Ten cables and hoses, 6.5 to 17 mm thick, enter a motor box on a robot's elbow and must be tied down so that arm movements don't tug at their plugs. A rail for cable ties up to 4.8 mm wide is needed at two places on the inside of the 2 mm sheet wall. At the first, the wall has two 5.5 mm holes 117 mm apart. At the second they are 58.5 apart. Nobody can hold a nut inside once the box is shut. The air is damp. Each robot has two rails, so 400 a year.

Two hole spacings, one piece: three M5 threads in a row, 58.5 mm apart, serve both places. The outer pair fits the 117 mm spacing, and an outer one with the middle one fits the other. Threads in the rail itself do away with nuts.

The rail is a strip of S235, 132 x 14 x 5 mm, with 3 mm corners. Five millimetres gives an M5 thread about six turns. Between the threads lie two slots of 30 x 5 mm, which pass the ties and leave bars of 4.5 mm on each side. The outline and slots are laser cut, two grooves are milled across the back, the threads are drilled and tapped in a jig, and zinc plating keeps rust away.

The grooves are there because the wall is flat: behind a flat back there would be no room for a tie of 4.8 mm, which is about 1.3 mm thick. Each groove is 34 mm long and 2 mm deep and crosses the rail at a slot, so a tie has 0.7 mm to spare as it goes in at the rail's edge, behind a bar and out through the slot. The bars are left 3 mm thick. At the 220 N or so that breaks such a tie, one bar between two screws 58.5 mm apart, and so held at both ends, is bent by 220 x 34 / 8 = 935 N mm, which is about 140 MPa of the 235 that the steel bears.

Elsewhere the rail bends before a tie breaks, and bears a pull of about 100 N off the wall. At the second place half of it stands out beyond the middle screw: 100 N at the far end of that slot, 30 mm out, bends the two bars by 3000 N mm, or about 220 MPa. At the first place the middle isn't screwed: 100 N at a slot's inner end bends them by 100 x 42 x 75 / 117 = 2690 N mm, or about 200 MPa. A line that may pull harder is tied between the two screws of the second place.

Round its threads the rail keeps its 5 mm and lies on the wall, so there are no loose spacers to hold in place. Screws M5 x 8 reach 8 - 2 = 6 mm past the wall, and fill the whole thread.

CAD program (CadQuery, mm):

```python
"""Tie rail."""

import cadquery as cq

FRAME = 5
RAIL, RAIL_PITCH = (132, 14), 58.5
TIE_GROOVE = (34, 2)  # length and depth, in the face that lies on the wall: a tie passes behind the bars
RAIL_HOLES = [(-RAIL_PITCH, 0), (RAIL_PITCH, 0), (0, 0)]

rail = (
    cq.Workplane("XY")
    .box(*RAIL, FRAME, centered=(True, True, False))
    .edges("|Z")
    .fillet(3)
    .faces(">Z")
    .workplane()
    .pushPoints(RAIL_HOLES)
    .hole(5)
    .faces(">Z")
    .workplane()
    .rarray(RAIL_PITCH, 1, 2, 1)
    .slot2D(30, 5)
    .cutThruAll()
    .faces(">Z")
    .workplane()
    .rarray(RAIL_PITCH, 1, 2, 1)
    .rect(TIE_GROOVE[0], RAIL[1] + 2)
    .cutBlind(-TIE_GROOVE[1])
)

result = rail
```
